A sealed 24 kV switching bottle hangs from its breaker's upper conductor by this part, which also feeds 1250 A to the fixed contact. Heights are in mm above the plane where the contacts touch.

- Conductor: flat, at 79; three M6 screws equally spaced on a 35 circle, 10 engaged, 4 N m
- End cup: floor from 60.45 to 62.45, hole 46, flat out to 53 across; vacuum below
- Vapour shield: bore 27, from 27 to 27.8; a getter of 39 bore lies on top
- Backing disc: bore 20, from 14.5 to 15.5
- Contact: socket 20, floor at 6.5

The last four go on from the contact end and are joined in a vacuum furnace at 870 °C. Allow 3.5 A/mm², or about 4 just at the disc. The contact pushes up with 2,400 N. A fitter may push the bottle sideways with 250 N, 210 below the conductor. Terminals reach 115 °C. Quantity: 20,000 a year.

Oxygen-free copper carries the current and gives off little gas into the vacuum. Cut from 50 bar, 1.3 kg would end as 0.6, so I upset-forge the blank, then turn, drill and tap it.

The neighbours are brazed on from the tip, so the shoulders widen upwards: the disc stops on the 22 neck, the shield on a 33 collar, the cup under the 50 head. Their seats are 0.1 under the bores, for filler. The neck's 380 mm² carries 3.3 A/mm²; at the disc, the 19.9 tip's 311 mm² carries 4.

The screw holes are blind, threaded 12 deep and drilled 16, which leaves 8 of copper under them. At 4 N m each screw pulls about 4/(0.2 × 0.006) = 3,300 N. Three hold the 49 face shut up to 10,000 × 0.049/8 = 61 N m; the fitter's push gives 250 × 0.21 = 53. The furnace softens the threads, so they must be tested.

The part in CadQuery (millimetres):

```python
"""Fixed electrode. Origin where the contacts meet."""

import cadquery as cq

MID_Z = 125  # the joint between the bottle's two ceramic tubes; this and the next two are heights above the bottle's lower end
TOUCH_Z = 131  # where the contacts meet
TOP_Z = 210
BRAZE_PLAY = 0.1
FOIL_T = 0.1
CERAMIC_L = 70
CUP_H = 11
TROUGH_DEPTH = 13
FLANGE_T = 0.5
SHIELD_T = 0.8
CONTACT_T = 6.5
TIP_D, NECK_D, SEAT_D, EDGE = 20, 22, 27, 0.5  # three diameters, then the chamfer
TIP_AT = CONTACT_T + FOIL_T
DISC_AT, SEAT_AT, SHIELD_AT = 15.5, 25.5, 27
COLLAR_AT = SHIELD_AT + SHIELD_T
COLLAR_TO, FIXED_COLLAR_D = 31, 33
HEAD_D, SPIGOT_D, HEAD_L = 50, 46, 24
BOLTS, BOLT_CIRCLE, BOLT_START, BOLT_D, BOLT_PITCH, BOLT_SINK = 3, 35, 70, 6, 1, 8.5
BOLT_DEPTH, BOLT_DRILL_DEPTH = 12, 16
CERAMIC_AT = FLANGE_T / 2 + FOIL_T  # from MID_Z, as are the next two
RIM_AT = CERAMIC_AT + CERAMIC_L + FOIL_T
CUP_AT = RIM_AT + CUP_H
HEAD_AT = MID_Z + CUP_AT - TROUGH_DEPTH + FOIL_T - TOUCH_Z  # from TOUCH_Z, as is the next
TOP_AT = TOP_Z - TOUCH_Z
ELECTRODE_STEPS = [
    (TIP_D - BRAZE_PLAY, TIP_AT, DISC_AT),
    (NECK_D, DISC_AT, SEAT_AT),
    (SEAT_D - BRAZE_PLAY, SEAT_AT, COLLAR_AT),
    (FIXED_COLLAR_D, COLLAR_AT, COLLAR_TO),
    (SEAT_D, COLLAR_TO, TOP_AT - HEAD_L),
    (SPIGOT_D - BRAZE_PLAY, TOP_AT - HEAD_L, HEAD_AT),
    (HEAD_D, HEAD_AT, TOP_AT),
]

electrode = cq.Workplane("XY")
for d, start, end in ELECTRODE_STEPS:
    step = cq.Workplane("XY", origin=(0, 0, start)).circle(d / 2).extrude(end - start)
    if start in (TIP_AT, SEAT_AT, TOP_AT - HEAD_L):
        step = step.faces("<Z").edges().chamfer(EDGE)
    if end == TOP_AT:
        step = step.faces(">Z").edges().chamfer(EDGE)
    electrode = electrode.union(step)

electrode = (
    electrode.faces(">Z")
    .workplane(origin=(0, 0, TOP_AT))
    .polarArray(BOLT_CIRCLE / 2, BOLT_START, 360, BOLTS)
    .cskHole(BOLT_D, BOLT_SINK, 90, depth=BOLT_DEPTH)
    .faces(">Z")
    .workplane(origin=(0, 0, TOP_AT))
    .polarArray(BOLT_CIRCLE / 2, BOLT_START, 360, BOLTS)
    .hole(BOLT_D - BOLT_PITCH, BOLT_DRILL_DEPTH)
)

result = electrode
```
